This part carries a drone's motor pod out from the arm's folding joint. Take x from the joint's face, along the arm.

The joint has a round clamping seat of 35.06 mm bore from x = 8 to 60, with an M3 cross bolt, upright, at x = 42. The pod has the same seat from x = 288 to 342, with its upright M3 bolt at x = 307. The rotor's axis is at x = 391 and lifts up to 147 N. Two 4.2 mm power leads, a 2.4 mm signal lead and a 6 mm hose run inside. The hose leaves through the underside between x = 245 and 280, in a grommet that needs a 13 mm hole. Six of these fly on each machine, so every gram counts six times. We can't make carbon parts. Outdoors, in crop spray; 2400 a year.

Both seats are round and 35 mm, and the leads need the inside, so this is a piece of 35 mm tube, 334 mm long, filling both seats to their floors.

The hardest-worked section is where it leaves the joint, at x = 60: 147 N × 331 mm = 49 N m. With a 1 mm wall the section modulus is 883 mm³, so the stress is 55 MPa, about a fifth of what 6061-T6 yields at. The tube weighs 96 g. A 2 mm wall would add more than half a kilogram to the machine for strength it doesn't need.

It is sawn to length, drilled in a jig and anodised against the spray. Two 3.2 mm holes pass right through for the cross bolts. The 13 mm hose hole goes at x = 262, in the lower wall only, where the bending has fallen to 19 N m.

The model, in build123d:

```python
"""Outer tube."""

from build123d import *

FACE_R = 424  # hub centre to the hinge faces
ROTOR_R = 815
REACH = ROTOR_R - FACE_R
TUBE_D, TUBE_WALL = 35, 1
SEAT_X = 8
OUTER_BOLT_X = 42
HOSE_EXIT_X, HOSE_EXIT_D = 262, 13
POD_SEAT = -49
POD_BOLT_X = -84
UP, DOWN = (0, 0, 1), (0, 0, -1)
CUT = Mode.SUBTRACT


def rod(d, start, end):
    way = Vector(end) - Vector(start)
    return Solid.make_cylinder(d / 2, way.length, Plane(start, z_dir=way))


def hole(at, along, d, depth, **more):
    return {"at": list(at), "along": list(along), "d": d, "depth": depth, **more}


def drilled(holes):
    """What drills, reamers and taps take out."""
    cuts = []
    for h in holes:
        at, way = Vector(h["at"]), Vector(h["along"])
        cuts.append(rod(h.get("ream", h["d"]), at, at + way * h["depth"]))
        if "tap" in h:
            cuts.append(rod(h["tap"], at, at + way * h["tap_depth"]))
    return cuts


TUBE_END = REACH + POD_SEAT
TUBE_HOLES = [hole((x, 0, TUBE_D / 2), DOWN, 3.2, TUBE_D + 3) for x in (OUTER_BOLT_X, REACH + POD_BOLT_X)] + [hole((HOSE_EXIT_X, 0, -TUBE_D / 2), UP, HOSE_EXIT_D, 8)]

with BuildPart() as part:
    with BuildSketch(Plane.YZ.offset(SEAT_X)):
        Circle(TUBE_D / 2)
        Circle(TUBE_D / 2 - TUBE_WALL, mode=CUT)
    extrude(amount=TUBE_END - SEAT_X)
    add(drilled(TUBE_HOLES), mode=CUT)

result = part.part
```
